In a six-cup moka pot this piece holds at least 25 g of loose ground coffee (3 ml/g) and leads hot water up into it from the boiler. Taking the top of its rim as datum, the rim lies in a recess 66.4 mm wide and 0.7 mm deep above a 62 mm neck, whose upper edge is chamfered 0.8 mm to clear the bend under the rim, and under a gasket of 55 mm bore; water stands up to 35 mm below the datum and the boiler's floor is 92 mm below. The trade's standard rim of 66 mm and length of 82 mm apply, a loose sieve disc 59.1 × 0.8 mm must be held in for good, and 200,000 food-safe pieces are needed yearly.

Cup, cone and tube are drawn as one piece from 0.8 mm aluminium 1050, a soft grade that stands the deep draw with anneals between stages. There is no joint through which water could bypass the coffee.

The cup is 61 mm outside, leaving 0.5 mm all round in the neck. It is 34.5 mm deep, which sets the sieve just above the water and leaves 33 mm over it: π/4 × 59.4² × 33 = 91 ml, or 30 g. A 25° cone spreads the water from a 14 mm tube, whose mouth ends 10 mm above the floor.

The sieve lies on the 2.4 mm bend between cup and cone. A bead rolled into the wall above it projects 0.8 mm and overlaps its edge by about 0.65 mm. The rim's 0.8 mm thickness stands 0.1 mm out of its recess, so the gasket reaches it.

CAD program (CadQuery, mm):

```python
"""Funnel."""

from math import radians, sqrt, tan
import cadquery as cq

SHEET = 0.8  # funnel and sieve
FUNNEL_RIM_D = 66
FUNNEL_L = 82
CUP_D, CUP_DEPTH, CONE_ANGLE, TUBE_D = 61, 34.5, 25, 14
DRAW_R, BEAD_R, SIEVE_GAP = 2.4, 0.8, 0.15
CUP_BORE, TUBE_BORE = CUP_D - 2 * SHEET, TUBE_D - 2 * SHEET
BEND = tan(radians(45 - CONE_ANGLE / 2))  # tangent length of the bends at the cone, for a radius of 1
SIEVE_Z = -CUP_DEPTH + DRAW_R * BEND - sqrt(DRAW_R ** 2 - (DRAW_R - SIEVE_GAP) ** 2)  # it lies on the bend
CONE_END = -CUP_DEPTH - (CUP_BORE - TUBE_BORE) / 2 * tan(radians(CONE_ANGLE))


def turned(*points):
    """A body of revolution about Z through points of (radius, height) or (radius, height, fillet)."""
    section = cq.Sketch().polygon([p[:2] for p in points + points[:1]])
    for r, z, radius in [p for p in points if len(p) == 3]:
        section = section.reset().vertices(cq.selectors.NearestToPointSelector((r, z, 0))).fillet(radius)
    return cq.Workplane("XZ").placeSketch(section.reset()).revolve(360, (0, 0, 0), (0, 1, 0))


def funnel_outside(rim_r=FUNNEL_RIM_D / 2):
    """Section of the funnel's outer face, from the rim down to the end of its tube."""
    r, tube = CUP_D / 2, TUBE_D / 2
    return [(rim_r, -SHEET), (r, -SHEET, DRAW_R - SHEET), (r, -CUP_DEPTH - SHEET * BEND, DRAW_R + SHEET),
            (tube, CONE_END - SHEET * BEND, DRAW_R - SHEET), (tube, -FUNNEL_L)]


def funnel_inside(rim_r=FUNNEL_RIM_D / 2):
    """Section of the funnel's inner face, likewise."""
    r, tube = CUP_BORE / 2, TUBE_BORE / 2
    return [(rim_r, 0), (r, 0, DRAW_R), (r, -CUP_DEPTH, DRAW_R), (tube, CONE_END, DRAW_R), (tube, -FUNNEL_L)]


def plain_funnel():
    return turned(*funnel_outside(), *funnel_inside()[::-1])


rise = sqrt((BEAD_R + SHEET) ** 2 - (SHEET + SIEVE_GAP) ** 2)
bead_z = SIEVE_Z + SHEET + rise
bead = (  # rolled in over the sieve
    cq.Workplane("XZ")
    .moveTo(CUP_D / 2, bead_z - BEAD_R - SHEET)
    .threePointArc((CUP_D / 2 - BEAD_R - SHEET, bead_z), (CUP_D / 2, bead_z + BEAD_R + SHEET))
    .close()
    .revolve(360, (0, 0, 0), (0, 1, 0))
)
groove = (
    cq.Workplane("XZ")
    .moveTo(CUP_D / 2, bead_z)
    .circle(BEAD_R)
    .revolve(360, (0, 0, 0), (0, 1, 0))
)

result = plain_funnel().union(bead).cut(groove)
```
